Five gas lines and a sprinkler pipe enter a gas cabinet through 36 mm holes in its roof, and one part has to hold their fittings and close those holes on a sponge gasket 2 mm thick when clamped; 200 are needed a year, indoors, with the cabinet about 100 Pa below the room. With x to the right of the cabinet's middle and y back from the door's face, the bulkhead unions, threaded 9/16-18 with a 19 mm hexagon above and a nut below, stand at (-20, 405), (-150, 500), (-250, 455), (-300, 455) and (-4, 500), the stainless sprinkler socket with a 26 mm spigot 3 mm long stands at (-90, 395), and M5 studs rise from the roof at x -320, -145 and 30, each at y 375 and 525. The control box ends at y 350, the exhaust outlet begins at x 74, and the roof's edges are at x -337 and y 597.

Six fittings must pass the roof, and the nuts of the five unions sit underneath. On a plate of their own they can all be fitted and tightened on the bench, and the set is then lowered through the 36 mm holes.

The plate is flat 3 mm stainless 304, laser cut. The sprinkler's stainless socket is welded into it, its spigot flush with the underside. Bare stainless also leaves no paint to be crushed under the five unions, which would loosen them.

The outline of 370 x 170 mm runs 10 mm beyond the studs on all sides and covers all six 36 mm holes. It stays 15 mm behind the control box and 34 mm from the exhaust outlet. The middle pair of studs halves the 350 mm over which the sponge could push the plate up.

The union holes are 14.8 mm for a 14.3 mm thread, so the hexagon above and the nut below both bear on a full ring. The socket's hole is 26.2 mm, a close fit for welding, and the stud holes are 5.5 mm. The corners are rounded by 5 mm.

The model, in build123d:

```python
"""Port plate."""

from build123d import *

WALL = 3
SEAM = 0.2  # play of the sprinkler socket's spigot in its hole, for welding
CLEAR = {3: 3.4, 4: 4.5, 5: 5.5, 6: 6.6, 8: 9, 12: 14}
SIDE_PITCH = 306  # from the left cylinder and its panel to the right ones
SIDES = {"left": -SIDE_PITCH / 2, "right": SIDE_PITCH / 2}
PORT_PLATE_AT, PORT_PLATE, PORT_SCREWS = (-145, 450), (370, 170), (350, 150)
SPRINKLER_AT = (-90, 395)
SOCKET_D = 28
SEAL_THREAD = 14.29
FLOW_Y = 455  # plane of the tubes
COLUMN = 84  # regulator, right of its cylinder
VALVE_PITCH = 65
DRIVE_GAS_X = -300
VENTURI_X = -250
PORTS = {"process": (-20, 405), "purge": (-150, 500), "vent": (VENTURI_X, FLOW_Y), "venturi": (DRIVE_GAS_X, FLOW_Y), "relief": (SIDES["left"] + COLUMN + VALVE_PITCH, 500)}
MIDDLE = ((0, 0),)


def grid(dx, dy, nx=2, ny=2, at=(0, 0)):
    return [(at[0] + (i - (nx - 1) / 2) * dx, at[1] + (j - (ny - 1) / 2) * dy) for j in range(ny) for i in range(nx)]


def pad(size, z0, z1, at=MIDDLE, r=0, on=Plane.XY, mode=Mode.ADD):
    with BuildSketch(on.offset(z0)) as outline:
        with Locations(*at):
            RectangleRounded(size[0], size[1], r) if r else Rectangle(size[0], size[1])
    extrude(outline.sketch, amount=z1 - z0, dir=on.z_dir, mode=mode)


def boss(d, z0, z1, at=MIDDLE, on=Plane.XY, mode=Mode.ADD):
    with BuildSketch(on.offset(z0)) as outline:
        with Locations(*at):
            Circle(d / 2)
    extrude(outline.sketch, amount=z1 - z0, dir=on.z_dir, mode=mode)


def drill(d, z0, z1, at=MIDDLE, on=Plane.XY):
    boss(d, z0, z1, at, on, Mode.SUBTRACT)


PORT_HOLES = grid(PORT_SCREWS[0] / 2, PORT_SCREWS[1], 3, 2, PORT_PLATE_AT)
t = WALL
port = SEAL_THREAD + 0.5
sprinkler = SOCKET_D - 2 + SEAM
stud = CLEAR[5]

with BuildPart() as sheet:
    pad(PORT_PLATE, 0, t, [PORT_PLATE_AT], 5)
    drill(port, 0, t, list(PORTS.values()))
    drill(sprinkler, 0, t, [SPRINKLER_AT])
    drill(stud, 0, t, PORT_HOLES)

result = sheet.part
```
